The blower of a biosafety cabinet pushes 1400 m³/h straight down from a mouth of 226 mm (left to right) by 228 mm, and only 143 mm below it lies a wide filter that should receive the air evenly. Something must break this jet and send most of it sideways, since the chamber is 1078 mm long from left to right but only 468 mm deep. It hangs from a flat ring whose underside is 4 mm below the mouth, on six M4 screws at 0 and ±125 mm across and ±126 mm fore and aft of the mouth's middle; the air is unfiltered, the chamber is gassed before service, and 2,000 are built a year.

At the mouth the air moves at 0.389 / 0.0515 = 7.6 m/s, which would strike one patch of the filter. A slotted channel hung below the mouth stops the jet and leaves two open ends, left and right, along the chamber's length. It is 1.5 mm 304, laser cut and folded on a brake.

- **Depth:** 70 mm makes each open end about 229 × 68 mm. With the slots, the air has some 45,000 mm² to leave by, 87% of the mouth's area; the pressure that this costs is still to be tested. The depth also leaves 69 mm above the filter for the air to spread.
- **Slots:** 36 slots of 56 × 7 mm open about a fifth of the floor. They feed the part of the filter directly below, which a solid plate would shade.
- **Flanges:** 20 mm wide, turned outwards at the top, they take three screws each, outside the air stream.

The model, in FreeCAD:

```python
"""Baffle. Hangs under the blower's mouth and turns its jet along the plenum.

Drawn upside down: the floor's underside lies at z = 0, and the flanges meet the ring at z = -70.
x runs along the chamber's length, and the z axis through the mouth's middle.
"""

import math
import FreeCAD as App
import Part
from FreeCAD import Vector

T = 1.5
SEAL = 20
M4 = 4.5
DIFFUSER_SLOT = (56, 7)
SCROLL_W = 232
MOUTH = (-20, 210)
MOUTH_RING = (MOUTH[1] - MOUTH[0] + SEAL, SCROLL_W + SEAL)
MOUTH_SCREWS = [(i * MOUTH_RING[0] / 2, k * MOUTH_RING[1] / 2) for k in (-1, 1, 0) for i in (-1, 0, 1) if i or k]  # the first six hold the baffle too
BAFFLE_DEEP, BAFFLE_PITCH, BAFFLE_COUNT = 70, (20, 66), (12, 3)


def folded(*points, t=T, r=None):
    """Sketches the section of a folded sheet. It lies left of the line through the points; r: inside radii."""
    line = [Vector(0, *p) for p in points]
    left = [Vector(1, 0, 0).cross(b - a).normalize() for a, b in zip(line, line[1:])]
    other = [p + (m + n) * (t / (1 + m.dot(n))) for p, m, n in zip(line, left[:1] + left, left + left[-1:])]
    line_sizes, other_sizes = [0], [0]
    for k, radius in enumerate(r or [t] * (len(line) - 2), 1):
        turns_left = left[k - 1].cross(left[k]).x > 0
        line_sizes.append(radius + t if turns_left else radius)
        other_sizes.append(radius if turns_left else radius + t)
    corners = line + other[::-1]
    sizes = line_sizes + [0, 0] + other_sizes[::-1]

    edges = []
    start = corners[0]
    for before, corner, after, size in zip(corners, corners[1:], corners[2:] + corners[:1], sizes[1:]):
        if size:
            a = (before - corner).normalize()
            b = (after - corner).normalize()
            half = a.getAngle(b) / 2
            arc_start = corner + a * (size / math.tan(half))
            arc_middle = corner + (a + b).normalize() * (size / math.sin(half) - size)
            arc_end = corner + b * (size / math.tan(half))
            edges.append(Part.LineSegment(start, arc_start).toShape())
            edges.append(Part.Arc(arc_start, arc_middle, arc_end).toShape())
            start = arc_end
        else:
            edges.append(Part.LineSegment(start, corner).toShape())
            start = corner
    edges.append(Part.LineSegment(start, corners[0]).toShape())
    return Part.Face(Part.Wire(edges))


def slot_cutter(length, width, z, height):
    """Makes an upright cutter for a slot along y, centred on the z axis."""
    w = width / 2
    h = length / 2 - w
    wire = Part.Wire([
        Part.LineSegment(Vector(w, -h, z), Vector(w, h, z)).toShape(),
        Part.Arc(Vector(w, h, z), Vector(0, h + w, z), Vector(-w, h, z)).toShape(),
        Part.LineSegment(Vector(-w, h, z), Vector(-w, -h, z)).toShape(),
        Part.Arc(Vector(-w, -h, z), Vector(0, -h - w, z), Vector(w, -h, z)).toShape(),
    ])
    return Part.Face(wire).extrude(Vector(0, 0, height))


size = (MOUTH_RING[0] + SEAL, SCROLL_W)
lip = BAFFLE_DEEP
slot = DIFFUSER_SLOT
pitch = BAFFLE_PITCH
count = BAFFLE_COUNT
studs = MOUTH_SCREWS[:6]
hole = M4

y = size[1] / 2
section = folded((y + SEAL, T - lip), (y, T - lip), (y, 0), (-y, 0), (-y, T - lip), (-y - SEAL, T - lip))
channel = section.extrude(Vector(size[0], 0, 0)).translated(Vector(-size[0] / 2, 0, 0))

cutter = slot_cutter(*slot, -2 * T, 3 * T)
slots = [
    cutter.translated(Vector((i - (count[0] - 1) / 2) * pitch[0], (k - (count[1] - 1) / 2) * pitch[1], 0))
    for i in range(count[0])
    for k in range(count[1])
]
holes = [Part.makeCylinder(hole / 2, 3 * T, Vector(sx, sy, -lip - T)) for sx, sy in studs]

result = channel.cut(slots + holes)
Part.show(result)
```
